- The stationary friction face of a holding brake: a turning disc is pressed on it with 181 N, and it takes 1.15 N m.
- Datum: its friction face and the shaft axis.
- Disc: rubs between 33 and 39.5 mm across. A boss on the disc, 30 mm across, turns with it and reaches 4.4 mm ahead through this plate.
- Support: three spacers, 5 mm across, behind the friction face at radius 22.75, at 60, 180 and 300°. An M2.5 screw runs through each from the front.
- Two 1.4 mm wires pass side by side at radius 22.75, at 0°.
- The housing around it has a bore of 51.7 mm.
- The face must stay flat, since the brake's gap is only 0.1 mm.
- Dry, about 100 °C; 20,000 a year.

Only three screws hold this plate, and the disc pushes on it inside their circle. Each screw carries 181 / 3 = 60 N, 4.6 mm outside the friction ring's mean radius. A 3 mm plate of DC01 carries that.

It is pierced, notched and blanked. The screw holes are drilled, and both faces ground flat. Zinc keeps off rust but would spoil the friction, so the friction face stays bare.

The 31.5 mm hole clears the disc's boss by 0.75 mm all round and stays inside the friction ring. Outside, 50.5 mm leaves 0.6 mm to the housing and 1.15 mm of steel beyond the 2.7 mm screw holes.

Notches 4.5 mm wide, open to the rim, let the wires past without threading them through a hole. There are three, midway between the screws, so the plate can be fitted in any of three positions.

The model, in build123d:

```python
"""Fixed plate. z = 0 is its front, under the screws' heads; the friction face is at z = 3."""

import math
from build123d import *

LEAD_NOTCH_W = 4.5
FIXED_T = 3
PLATE_D = 50.5
FIXED_BORE = 31.5
SPACER_R = 22.75
SPACER_BORE = 2.7
SPACER_ANGLES = (60, 180, 300)


def polar(r, angle):
    return r * math.cos(math.radians(angle)), r * math.sin(math.radians(angle))


LEAD_NOTCHES = [(a - 60, LEAD_NOTCH_W) for a in SPACER_ANGLES]


def brake_plate(bore, thickness, notches):
    with BuildPart() as plate:
        with BuildSketch():
            Circle(PLATE_D / 2)
            Circle(bore / 2, mode=Mode.SUBTRACT)
            for angle, width in notches:
                SlotCenterPoint(polar(SPACER_R + width, angle), polar(SPACER_R, angle), width, mode=Mode.SUBTRACT)
        extrude(amount=thickness)
    return plate.part


with BuildPart() as plate:
    add(brake_plate(FIXED_BORE, FIXED_T, LEAD_NOTCHES))
    with Locations(*[polar(SPACER_R, a) for a in SPACER_ANGLES]):
        Hole(SPACER_BORE / 2)

result = plate.part
```
